A toy guitar's lever must come back by itself, and this spring does it; 100,000 of the toys are made a year. About the pivot axis it surrounds a fixed sleeve 16.5 mm across, in a space 4.1 mm high and 14 mm in radius, but open towards +x, as far as x = 27 at y = -10. A 3 mm pin on the moving crank stands at (13, 11.5) mm from the axis at rest, and a fixed 3 mm post at (19, -11.5); the crank turns its pin 18° towards the post. The child's finger pushes 64 mm from the axis and should feel between 1 and 3 N over the whole swing, indoors, with no lubrication.

At 64 mm, 1 to 3 N means 64 to 192 N·mm. A torsion spring fits the flat ring of space round the sleeve, coiled from 1.2 mm stainless spring wire, which needs no plating.

One and a half turns at 18.8 mm mean diameter bring both legs out on the same side, parallel when fitted, so that pin and post press on their outer sides. The coil is only 3.2 mm high. With part of the legs it holds about 99 mm of working wire, which gives 3.3 N·mm per degree. Wound 25° at rest and 43° at full swing, it makes 82 and 142 N·mm, so the finger feels 1.3 to 2.2 N. The bending stress is about 840 MPa, moderate for spring wire.

Winding closes the coil to 17.0 mm inside, still clear of the sleeve. The legs are 17 and 24 mm long and run 4 and 5 mm past the centres of pin and post.

The model, in FreeCAD:

```python
"""Lever spring, drawn as fitted with the lever at rest, so already wound 25°.

Free, its legs splay by 25° and its coil opens to about 19.7 mm mean diameter.
The pivot axis is Z; the brief's +x is -Y here, and its +y is +X.
"""

import FreeCAD as App
import Part
from FreeCAD import Vector

COIL_R = 9.4
COIL_WIRE = 1.2
COIL_PITCH = 1.3
COIL_TURNS = 1.5
CRANK_LEG = 17
POST_LEG = 24

coil = Part.makeHelix(COIL_PITCH, COIL_TURNS * COIL_PITCH, COIL_R)
start, end = coil.Vertexes[0].Point, coil.Vertexes[-1].Point
wire = Part.Wire(
    [
        Part.makeLine(start + Vector(0, -CRANK_LEG, 0), start),
        *coil.Edges,
        Part.makeLine(end, end + Vector(0, -POST_LEG, 0)),
    ]
)

section = Part.Circle(Vector(COIL_R, -CRANK_LEG, 0), Vector(0, -1, 0), COIL_WIRE / 2)
profile = Part.Wire([section.toShape()])
spring = wire.makePipeShell([profile], True, False)

result = spring
Part.show(result)
```
